The worm drives a bronze wheel in a finger joint and must hold the load when the power is off. The wheel, cut for a right-hand worm, has 20 teeth of module 0.5, a 10 mm pitch diameter and a pressure angle of 20 degrees. Its axis crosses the worm's at 8.5 mm, opposite a point 4.3 mm from the worm's front end, and the ratio is 20:1.

The worm is pressed on a 4.02 mm shaft, which steps up to 5 mm over the worm's last 1 mm and has two flats 4.12 mm apart there. It fills the 9.8 mm between two ball bearings and may touch only their inner rings, 5.3 mm outside at the front and 6.6 mm at the rear. Thrust peaks at 200 N either way and torque at 0.17 N m, in grease. The rear bearing holds the shaft both ways and the front one floats, so the press fit alone must hold the worm against thrust toward the front. The shop has no thread grinder. Yearly need: 200.

A ratio of 20:1 on 20 teeth means one start, and the 8.5 mm centre distance leaves a 7 mm pitch diameter. The lead angle is then atan(1.571 / 22) = 4.1 degrees, so the joint locks at any friction above about 0.067.

The worm is 42CrMo4, turned and threaded in one chucking with its bore so that both run true. After hardening the bore is ground; the flanks are polished, as they can't be ground here.

It is 8 mm outside and 5.8 mm at the root, which leaves 0.9 mm of wall over the 4 mm bore. The wheel's teeth reach about 3.2 mm to each side of the mesh, and the thread covers that. Short hubs, 5.2 mm at the front and 5.7 mm at the rear, keep the thread off the bearings' outer rings. A 4.2 mm slot across the rear hub takes the flats. The 0.02 mm of press gives about 270 MPa over 8.5 mm of bore, which at a friction of 0.1 holds some 2.9 kN, far above the 200 N of thrust.

The model, in build123d:

```python
"""Worm."""

from collections import namedtuple
from math import pi, radians, tan
from build123d import *

GAP = 0.1  # between what moves and what stands
EDGE = 0.15
Bearing = namedtuple("Bearing", "bore outside width flange_d flange_w", defaults=(0, 0))
NOSE_BEARING = Bearing(4, 9, 2.5, 10.3, 0.6)  # F684, floats
PRESSURE_ANGLE = 20
WORM_MODULE = 0.5
WORM_PITCH_D = 7
WORM_D = WORM_PITCH_D + 2 * WORM_MODULE
WORM_ROOT_D, WORM_ROOT_W = 5.8, 0.4
LEAD = pi * WORM_MODULE
WORM_CHAMFER = 0.5
FRONT_HUB_D, FRONT_HUB_L = 5.2, 0.2
REAR_HUB_D, REAR_HUB_L = 5.7, 1.2
DOG_W, DOG_L = 4.2, 1
WHEEL_TEETH = 20
WHEEL_PITCH_R = WORM_MODULE * WHEEL_TEETH / 2
RING_TEETH = 40
GEAR_TEETH = RING_TEETH - 1
NOSE_WALL_X = -7
THRUST_X = 5.5
NOSE_BEARING_X = NOSE_WALL_X + 2 * GAP  # stays off the wall when the thrust bearing gives
WORM_X = NOSE_BEARING_X + NOSE_BEARING.width
WORM_L = THRUST_X - WORM_X
FOLD = 55
OUTPUT_ANGLE = 90 - FOLD
WHEEL_ANGLE = OUTPUT_ANGLE + 60
CRANK_ANGLE = 27.5 * 360 / RING_TEETH
GEAR_ANGLE = CRANK_ANGLE - 14 * 360 / GEAR_TEETH
WORM_ANGLE = GEAR_ANGLE - 90
MESH_X = WHEEL_PITCH_R * radians((WHEEL_ANGLE - 270) % (360 / WHEEL_TEETH))
THREAD_Z = (MESH_X - WORM_X + LEAD * WORM_ANGLE / 360) % LEAD
DOWN = (Align.CENTER, Align.CENTER, Align.MAX)


def section(points, plane=Plane.XZ):
    """Half the section of a round piece, from (radius, height) corners."""
    with BuildSketch(plane) as half:
        with BuildLine():
            Polyline(*points, close=True)
        make_face()
    return half.sketch


r, root, bore = WORM_D / 2, WORM_ROOT_D / 2, NOSE_BEARING.bore / 2
front, rear = FRONT_HUB_L, WORM_L - REAR_HUB_L
mouth = WORM_ROOT_W / 2 + (r + GAP - root) * tan(radians(PRESSURE_ANGLE))
groove = section([(root, -WORM_ROOT_W / 2), (r + GAP, -mouth), (r + GAP, mouth), (root, WORM_ROOT_W / 2)])
turn = sweep(groove, Helix(LEAD, LEAD, root), is_frenet=True)
with BuildPart() as worm:
    revolve(section([(bore + EDGE, 0), (FRONT_HUB_D / 2, 0), (FRONT_HUB_D / 2, front), (r - WORM_CHAMFER, front), (r, front + WORM_CHAMFER), (r, rear - WORM_CHAMFER),
                     (r - WORM_CHAMFER, rear), (REAR_HUB_D / 2, rear), (REAR_HUB_D / 2, WORM_L), (bore, WORM_L), (bore, EDGE)]), Axis.Z)
    for k in range(-2, round(WORM_L / LEAD)):
        with Locations((0, 0, THREAD_Z + k * LEAD)):
            add(turn, mode=Mode.SUBTRACT)
    with Locations((0, 0, WORM_L)):
        Box(WORM_D, DOG_W, DOG_L + GAP, align=DOWN, mode=Mode.SUBTRACT)

result = worm.part
```
